Locking pliers are adjusted by an M10 × 1.5 screw at the tail of a sheet-steel handle. This part is the screw's nut. Measure from the rear face of the handle's tube, along the screw.

- The tube has a 14.5 mm bore. Its end is turned inward, 2 mm thick, leaving a round opening of 12.5 mm. The tube is closed round the nut in the press.
- The screw pushes rearward with 7.9 kN, and the nut must not be drawn out of the tube.
- The nut is brazed in with copper, then goes through the handle's quench and nickel plating. The thread must still be fit to gauge and chase after that.
- At least 10 mm of thread must be engaged at every setting.
- The screw's knob comes to 15 mm behind the tube's face.
- Needed: 100,000 a year.

The quench decides the material. C10C has too little carbon to harden much, so the thread can still be chased afterwards, and it cold forms well as a plain bush.

The tube's end needs something to hook into, so I roll a groove 12.4 mm across and 2.1 mm wide, which gives the 2 mm lip 0.05 mm on each face for braze. The collar in front of it, 14.4 mm across and about 2.5 mm long, sits in the tube's bore and carries the thrust against the lip. The weakest ring is under the groove: 7,900 / (π/4 × (12.4² − 10.1²)) = 194 MPa, which soft steel can carry.

The whole bush is 17 mm long, so it can engage over eleven turns of thread, and it ends 12.5 mm behind the tube, clear of the knob. The bore is tapped only after brazing, 0.1 mm oversize to leave room for plating and for distortion in the quench.

CAD program (OpenSCAD, mm):

```openscad
/*
Neck, the screw's nut. z = 0 is its rear end, 12.5 mm behind the rear face of the handle's tube, and +Z runs forward into the tube.
REAR_Y (that face) and NECK_END_Y (the nut's rear end) are measured along the screw from the pliers' jaw pivot, forward positive.
*/

$fn = 96;

BRAZE_GAP = 0.05;
SHEET = 2;
REAR_Y = -118.5;
THREAD_D = 10;
NECK_D = 14.4;
NECK_END_Y = -131;
NECK_EDGE_R = 0.5;
// the tube's end is turned into a groove, and the collar in front of it takes the screw's thrust
COLLAR_L = 2.5;
GROOVE_D = 12.4;
GROOVE_AT = REAR_Y - NECK_END_Y - BRAZE_GAP;
GROOVE_W = SHEET + 2 * BRAZE_GAP;
NECK_L = REAR_Y + SHEET + COLLAR_L - NECK_END_Y;
grooved = true;
eps = 0.01;

module neck_profile() {
    difference() {
        offset(r = NECK_EDGE_R)
            offset(delta = -NECK_EDGE_R)
                translate([-NECK_D / 2, 0])
                    square([NECK_D, NECK_L]);
        if (grooved)
            translate([GROOVE_D / 2, GROOVE_AT])
                square([NECK_D, GROOVE_W]);
        // thread's bore, and all that lies across the axis
        translate([-NECK_D, -eps])
            square([NECK_D + THREAD_D / 2, NECK_L + 2 * eps]);
    }
}

module neck() {
    rotate_extrude()
        neck_profile();
}

neck();
```
